Elastic cord, 3 mm thick, drops from an eyelet and must turn level into a clamp. Two guides on an upright wall steer it.
- M4 threads in the wall, 24 mm apart at one height, hold one guide each. The cord drops between the two and leaves under the one nearer the clamp.
- The cord's line is 16 mm in front of the wall.
- The clamp's lower jaw has its face 5 mm below the threads' axis, and the cord should be drawn down onto it.
- The eyelet is 191 mm above the threads and 57 mm behind the wall's front, so the cord pulls toward the wall.
- The cord moves 200 mm in half a second for each loop, under light tension.
- 400 guides a year.

What matters here is holding the cord on its line, because it arrives at about 21° from upright and wants to slide toward the wall. A groove with walls 3.5 mm high, centred 16 mm from the back, keeps it there. The groove is 4 mm wide for a 3 mm cord. The slanting cord bends over the groove's edge on the wall's side and slides along it at every draw, and a sharp edge would fray it. Both edges of the groove are therefore rounded to a radius of 1 mm and left smooth; 2.5 mm of straight wall remains beside the cord.

The guide is a 16 mm aluminium bar, 22 mm long, turned, drilled and parted off. The bottom of the groove is 9 mm across, so the cord passes 4.5 mm below the screw's axis. The top of the cord then lies only 0.5 mm above the jaw's face, which draws it down onto the jaw.

One M4 screw through the 4.5 mm bore clamps the guide to the wall, so it doesn't turn. With light tension and short draws the cord can slide, and that saves a pivot. Wear of the groove is to be watched.

The part in CadQuery (millimetres):

```python
"""Cord guide."""

import cadquery as cq

CLEARANCE = {3: 3.4, 4: 4.5, 5: 5.5, 6: 6.6, 8: 9, 16: 17.5}
LEAD_IN = 0.5
CORD_GUIDE = (16, 22, 16)
GROOVE_ROUND = 1  # on both edges of the groove, left smooth, as the cord slides over them


def grooved_roller(d, length, groove):
    ring = cq.Workplane("XY", origin=(0, 0, groove - 2)).circle(d / 2 + 1).circle((d - 7) / 2).extrude(4)
    return cq.Workplane("XY").circle(d / 2).extrude(length).faces("<Z or >Z").edges().chamfer(LEAD_IN).cut(ring)


def cord_roller(size, bore):
    d, _, groove = size
    return (
        grooved_roller(*size)
        .edges("%CIRCLE")
        .filter(lambda e: abs(e.radius() - d / 2) < 0.01 and abs(e.Center().z - groove) < 2.01)
        .fillet(GROOVE_ROUND)
        .faces("<Z")
        .workplane(origin=(0, 0, 0))
        .hole(bore)
    )


def make_cord_guide():
    return cord_roller(CORD_GUIDE, CLEARANCE[4])


result = make_cord_guide()
```
